- Keeps rain and spray mist off a drone's flight controller, which is up to 75 × 75 × 28 mm and sits at the centre of a flat plate.
- Datum: the centre of that plate's top face.
- Must also enclose six lead windows in the plate, 36 mm in diameter, centred at radius 56 mm.
- Threads in the plate: six M2.5, at (±83, ±57) and (0, ±86). The screws are 6 mm long with 4.5 mm heads, and their nuts end 3.5 mm below the plate's top face.
- Above: a deck whose underside is 43 mm up, on 5 mm posts at x ±108.5.
- Load: its own weight and a hand leaning on it.
- 200 a year, with no money for moulds.

A hollow shell with no mould to make it points to powder printing, and PA12 is tough enough at a 1 mm wall.

The windows reach out to radius 74, so the house is 174 mm across, with its corners cut to eight sides. The roof is 34 mm high and leaves 33 mm inside over the middle 86 mm, enough for the controller. It stays 9 mm below the deck. From there it slopes to 21 mm at the eaves and sheds water.

Large thin slopes would flex under a hand, so twenty flutes, 7 mm wide, fold the skin and stiffen it.

A rim 2 mm thick sits on the plate and stands out 2.5 mm. At each screw the wall steps back round a 6.5 mm niche, open from above, so a 4.5 mm head and its key go straight down. The 6 mm screw passes the rim and still fills its nut.

The part in CadQuery (millimetres):

```python
"""Cover."""

import math
import cadquery as cq


def tan(degrees):
    return math.tan(math.radians(degrees))


M3 = 3
COVER_W, COVER_SIDE, COVER_EAVES, COVER_H, COVER_FLAT = 174, 109, 21, 34, 86
COVER_WALL = 1
COVER_RIM, COVER_RIM_T, NICHE_D = 2.5, 2, 6.5
COVER_SCREW_X, COVER_SCREW_Y, COVER_SCREW_END = 83, 57, 86
FLUTE_W, FLUTE_FROM, FLUTE_FLOOR, FLUTE_PITCH, END_FLUTES, SIDE_FLUTE_PITCH = 7, 55, 24, 13.6, 8, 36
BOTH = (1, -1)
COVER_SCREWS = [(sx * COVER_SCREW_X, sy * COVER_SCREW_Y) for sx in BOTH for sy in BOTH] + [(0, s * COVER_SCREW_END) for s in BOTH]


def octagon(width, side, height):
    return (
        cq.Workplane("XY")
        .rect(width, width)
        .extrude(height)
        .edges("|Z")
        .chamfer((width - side) / 2)
        .edges("|Z")
        .fillet(4)
    )


def cover_body(inset):
    """The eight-sided house with its hipped, fluted roof and the niches of its screws, that much inside the outer skin."""
    body = (
        octagon(COVER_W - 2 * inset, COVER_SIDE - 2 * inset * tan(22.5), COVER_H)
        .pushPoints(COVER_SCREWS)
        .circle(NICHE_D / 2 + inset)
        .cutBlind(COVER_H)
    )
    gable = [(COVER_W / 2, 0), (COVER_W / 2, COVER_EAVES - inset), (COVER_FLAT / 2, COVER_H - inset)]
    gable += [(-x, z) for x, z in reversed(gable)]
    for plane in ("XZ", "YZ"):
        body = body.intersect(cq.Workplane(plane).polyline(gable).close().extrude(COVER_W, both=True))

    flute_l, flute_w = COVER_W - 2 * FLUTE_FROM + 2 * inset, FLUTE_W + 2 * inset
    floor = cq.Workplane("XY", origin=(0, 0, FLUTE_FLOOR - inset))
    end_flutes = floor.rarray(FLUTE_PITCH, COVER_W, END_FLUTES, 2).slot2D(flute_l, flute_w, 90).extrude(COVER_H)
    side_flutes = (
        cq.Workplane("XY", origin=(0, 0, FLUTE_FLOOR - inset))
        .rarray(COVER_W, SIDE_FLUTE_PITCH, 2, 2)
        .slot2D(flute_l, flute_w)
        .extrude(COVER_H)
    )
    return body.cut(end_flutes).cut(side_flutes)


rim = (
    octagon(COVER_W + 2 * COVER_RIM, COVER_SIDE + 2 * COVER_RIM * tan(22.5), COVER_RIM_T)
    .pushPoints(COVER_SCREWS)
    .circle(M3 / 2)
    .cutBlind(COVER_RIM_T)
)
house, room = cover_body(0), cover_body(COVER_WALL)

result = rim.union(house).cut(room)
```
